Once the wires are in place, two access openings in the back of a motor's connector box have to be closed against hosed water. Seen from the midpoint between them, the openings are centred 20 mm to each side, with soft gaskets 28.5 mm across that stand 0.7 mm out of the wall before they are pressed flush; four M3 threads, 6 mm deep, lie 68 mm apart across and 23 mm apart in height, on a flat face about 93 mm wide that reaches 20 mm down and 19 mm up. It must come off for service, and 1,500 are needed a year.

One flat plate over both openings saves a second cover and its screws. It is laser cut from 5052-H32, which resists water well, then tumbled and painted. A cut outline needs no tool at this number.

The size follows from the threads: 78 by 33 mm puts 5 mm from each hole's centre to the edges and stays within the wall's face. The corners have a 3 mm radius.

The gaskets push outward between the screws, and a thin sheet would bow there and ease the pressure. At 3 mm the plate is stiff enough to lie flat on the wall and press both gaskets flush.

The four holes are 3.4 mm, plain clearance for M3, so button-head screws 8 mm long go 5 mm into the wall and stay clear of the bottom of the thread. The plate is symmetrical and fits any way round.

The model, in CadQuery:

```python
"""Side plate."""

import cadquery as cq

CLEAR = {3: 3.4, 4: 4.5}
SIDE_PLATE, SIDE_PLATE_T, SIDE_SCREWS = (78, 33), 3, (68, 23)
SOCKET_R = 3

size = SIDE_PLATE
radius = SOCKET_R
thickness = SIDE_PLATE_T
d = CLEAR[3]

result = (
    cq.Workplane("XY")
    .rect(*size)
    .extrude(thickness)
    .edges("|Z")
    .fillet(radius)
    .cut(
        cq.Workplane("XY")
        .rarray(*SIDE_SCREWS, 2, 2)
        .circle(d / 2)
        .extrude(thickness)
    )
)
```
